A pool robot should settle right way up when it is lowered into the water. We need lift high in the body, at least 0.6 N from each of two identical pieces, one on each side.

Datum: robot centre at floor level; x outward, y along travel, z up, mm. The piece sits on a flat shelf at z = 192.5. Two round posts rise from the shelf at x = 101, y = ±23. They are 12.9 across at the foot and 12.0 at their top, z = 218. Above them, 7 mm bosses come down from the roof to meet them. Free room is x 75 to about 117, y ±46, up to z = 230. On one side the cable's socket reaches out to x = 74; on the other the room begins at x = 50.

It stays under water for hours at up to 3 m, in chlorine or salt, and must not soak it up or work loose. 40,000 a year.

Lift is volume, so the piece is a plain block that uses the outer end of the room: 33.5 x 76 mm and 37 mm high. Less its two holes it displaces about 83 cm³, which is 0.8 N before its own small weight.

Closed-cell foam, blown in a shut mould, takes up no water through its skin. How much lift it loses when squeezed at 3 m is to be tested. One degree of draft and 5 mm corners let it out of the mould.

The two holes taper from about 12.1 mm at the shelf to 11.6 mm at the top of the posts. That is 0.4 to 0.8 mm smaller than the posts, so the foam grips them and needs no screw or glue. The holes run right through, which leaves room for the bosses from the roof.

CAD program (build123d, mm):

```python
"""Float. Closed-cell foam high in the body, so that the robot lands on its tracks."""

import math
from build123d import *

WALL = 2.5
POCKET_Z = 190
BRIDGE_SCREW = (101, 23)
FLOAT_X, FLOAT_Y, FLOAT_H = (83, 116.5), 38, 37
X, Y, Z = Vector(1, 0, 0), Vector(0, 1, 0), Vector(0, 0, 1)


def across(half):
    """Points mirrored about their second coordinate."""
    return [*half, *((p[0], -p[1]) for p in reversed(half) if p[1])]


def span(x0, x1, y0, y1):
    return [(x0, y0), (x1, y0), (x1, y1), (x0, y1)]


def inset(points, by):
    """A closed outline moved inward, by one distance or by one for each point."""
    points = [Vector(*p[:2]) for p in points]
    way = math.copysign(1, sum(a.cross(b).Z for a, b in zip(points, points[1:] + points[:1])))
    moved = []
    for k, p in enumerate(points):
        a, b = (p - points[k - 1]).normalized(), (points[(k + 1) % len(points)] - p).normalized()
        moved.append(p + Z.cross(a + b) * (way * (by[k] if isinstance(by, list) else by) / (1 + a.dot(b))))
    return [(p.X, p.Y) for p in moved]


def outline(axis, at, points, radius=0):
    """A closed wire square to an axis. Its points are (y, z), (x, z) or (x, y)."""
    spots = [Vector({"x": (at, u, v), "y": (u, at, v), "z": (u, v, at)}[axis]) for u, v in points]
    if not radius:
        return Wire.make_polygon(spots)
    corners = []
    for k, p in enumerate(spots):
        a, b = spots[k - 1] - p, spots[(k + 1) % len(spots)] - p
        half = math.radians(a.get_angle(b)) / 2
        leg = min(radius / math.tan(half), 0.48 * a.length, 0.48 * b.length)
        a, b = a.normalized(), b.normalized()
        corners.append((p + a * leg, p + (a + b).normalized() * (leg * (1 - math.sin(half)) / math.cos(half)), p + b * leg))
    return Wire([e for k, c in enumerate(corners) for e in (Edge.make_line(corners[k - 1][2], c[0]), Edge.make_three_point_arc(*c))])


def block(axis, start, end, points, draft=0.0, radius=0):
    """An outline drawn along an axis from start to end; draft narrows it toward the end."""
    first = outline(axis, start, points, radius)
    if not draft:
        return Solid.extrude(Face(first), {"x": X, "y": Y, "z": Z}[axis] * (end - start))
    by = abs(end - start) * math.tan(math.radians(draft))
    last = outline(axis, end, inset(points, by), radius and max(radius - by, 0.3))
    walls = [Face(Wire.make_polygon([a @ 0, a @ 1, b @ 1, b @ 0])) if a.geom_type == GeomType.LINE else Face.make_surface_from_curves(a, b) for a, b in zip(first.edges(), last.edges())]
    return Solid(Shell([Face(first), *walls, Face(last)]))


def peg(axis, start, end, at, d, draft=0.0):
    """A round boss or core pin along an axis, d across at its end and wider at its start by the draft."""
    u, v = at
    plane = Plane({"x": (start, u, v), "y": (u, start, v), "z": (u, v, start)}[axis], z_dir={"x": X, "y": Y, "z": Z}[axis] * (end - start))
    length = abs(end - start)
    return Solid.make_cone(d / 2 + length * math.tan(math.radians(draft)), d / 2, length, plane) if draft else Solid.make_cylinder(d / 2, length, plane)


with BuildPart() as foam:
    add(block("z", POCKET_Z + WALL, POCKET_Z + WALL + FLOAT_H, span(*FLOAT_X, -FLOAT_Y, FLOAT_Y), 1, 5))
    add([peg("z", 185, 235, at, 11.2, 0.6) for at in across([BRIDGE_SCREW])], mode=Mode.SUBTRACT)

result = foam.part
```
